- Job: back the deck seam of a small catamaran's hull, where its left and right ASA shells meet, and line the shells up while they are bonded.
- Datum: the outer deck surface on the seam, at the middle of a bulkhead. The seam lies 8.5 mm lower 215 mm aft, and 5 mm higher 215 mm forward.
- The deck falls 5° to each side of the seam. The shells are 4.3 mm thick.
- Metal bars cross under the deck; their near faces are 217 mm aft and 217 mm forward of the datum.
- The 6 mm bulkhead at the datum will be notched to suit.
- Load: take the whole laden boat, 1.7 kN, across or along this seam.
- Salt water, sun, and temperature swings of 30 K.
- 40 a year.

The seam is a butt joint between two thin edges, so the strength has to come from a lap behind it. I make the strap 50 mm wide, which gives each shell 25 mm of lap. It is 430 mm long and stops 2 mm short of the bars at both ends. Each side then has 25 × 430 = 10,750 mm² of glue, and 1.7 kN loads it to 0.16 MPa.

ASA is the shells' own material, so strap and deck grow together in the sun and the glue isn't sheared by heat.

The strap has to follow both the fore-and-aft curve and the 5° fall to each side, or the glue line would vary. So it is formed from 3 mm sheet over a one-sided tool and then trimmed. It ends up about 2.85 mm thick, and lies 0.2 mm inside the shells for the adhesive. There are no holes in it.

The part in build123d (millimetres):

```python
"""Mid deck strap, drawn in its place in the hull: x points forward, y to port and z up. The brief's datum lies at (-230, 0, 708)."""

import math
from bisect import bisect
from build123d import *

STERN, BOW = -1465, 1535
KEEL = [(STERN, 280), (-1230, 261), (-1000, 250), (-600, 242), (-300, 244), (200, 262), (700, 293), (1150, 325), (BOW, 352)]
DECK = [(STERN, 574), (-1150, 636), (-950, 666), (-430, 701), (100, 715), (500, 707), (940, 671), (BOW, 620)]
HALF_BREADTH = [(STERN, 46), (-1260, 82), (-1000, 112), (-700, 130), (-250, 135), (200, 130), (600, 113), (940, 85), (1250, 46), (BOW, 22)]
STERN_END, BOW_END = (350, 40, 55, 45), (590, 175, 25, 30)  # height of the tip; lengths over which keel, deck and sides round into it
FULLNESS = (3.6, 5.5)  # of the bilge and of the deck edge: 2 is an ellipse
CAMBER = 5  # degrees by which deck and bottom slope to each side of the seam
OVERRUN = 9  # the faired skin runs this far past the centre plane
HULL_WALL = 4.3
BOND = 0.2
SEAM_STRAP_W = 50
SEAM_STRAP_T = 2.8
KEEL_BOND = 0.25
DECK_STRAPS = ((-1195, -764), (-445, -15), (304, 908), (976, 1330))


def batten(points):
    return Edge.make_spline(points, parameters=list(range(len(points))))


def fair(table, x):
    """The smooth line through a table of offsets."""
    k = min(max(bisect([row[0] for row in table], x) - 1, 0), len(table) - 2)
    beside = lambda i: (table[max(i - 1, 0)], table[min(i + 1, len(table) - 1)])
    p, q = ((b[1] - a[1]) / (b[0] - a[0]) for a, b in (beside(k), beside(k + 1)))
    (x0, a), (x1, b) = table[k:k + 2]
    h, t = x1 - x0, (x - x0) / (x1 - x0)
    return (1 + 2 * t) * (1 - t) ** 2 * a + t * (1 - t) ** 2 * h * p + t * t * (3 - 2 * t) * b + t * t * (t - 1) * h * q


def hull_point(x, turn, inset=0):
    """A point of the port side, from keel (-90) to deck (90), moved inward by inset."""
    if inset:
        return hull_point(x, turn) - hull_normal(x, turn) * inset
    tip, *runs = BOW_END if x > 0 else STERN_END
    below, above, across = (math.sqrt(1 - max(1 - min(BOW - x, x - STERN) / run, 0) ** 2) for run in runs)
    keel, deck = tip + (fair(KEEL, x) - tip) * below, tip + (fair(DECK, x) - tip) * above
    c, s, n = math.cos(math.radians(turn)), math.sin(math.radians(turn)), FULLNESS[turn > 0]
    r = (abs(c) ** n + abs(s) ** n) ** (-1 / n)
    y = (fair(HALF_BREADTH, x) + OVERRUN) * across * r * c
    return Vector(x, y - OVERRUN, (keel + deck) / 2 + ((deck - keel) / 2 - y * math.tan(math.radians(CAMBER))) * r * s)


def hull_normal(x, turn):
    around = hull_point(x, turn + 0.01) - hull_point(x, turn - 0.01)
    return around.cross(hull_point(x + 0.01, turn) - hull_point(x - 0.01, turn)).normalized()


def beside_seam(x, y, way, inset):
    """The point of deck (way 1) or bottom (way -1) that lies y to port of the seam, inset from the skin."""
    low, high = 20, 89.99
    for _ in range(24):
        turn = (low + high) / 2
        low, high = (turn, high) if hull_point(x, way * turn, inset).Y > y else (low, turn)
    point = hull_point(x, way * turn, inset)
    return Vector(x, y, point.Z - (point.X - x) * (hull_point(x + 1, way * turn, inset) - point).Z)


def seam_band(ends, way, half, outer, inner):
    """A band along the seam, between two insets from the skin."""
    count = math.ceil((ends[1] - ends[0]) / 70)
    sections = []
    for x in (ends[0] + k * (ends[1] - ends[0]) / count for k in range(count + 1)):
        port = [[beside_seam(x, k * half / 5, way, inset) for k in range(6)] for inset in (outer, inner)]
        starboard = [[Vector(x, -p.Y, p.Z) for p in row] for row in port]
        sections.append(Wire([*map(batten, port + starboard), *(Edge.make_line(a[-1], b[-1]) for a, b in (port, starboard))]))
    return Solid.make_loft(sections)


STRAP_INNER = HULL_WALL + KEEL_BOND + SEAM_STRAP_T
ends = DECK_STRAPS[1]
way = 1
openings = ()

with BuildPart() as piece:
    add(seam_band(ends, way, SEAM_STRAP_W / 2, HULL_WALL + (BOND if way > 0 else KEEL_BOND), STRAP_INNER))
    for place, d, reach in openings:
        with Locations(place):
            Cylinder(d / 2, 2 * reach, mode=Mode.SUBTRACT)

result = piece.part
```
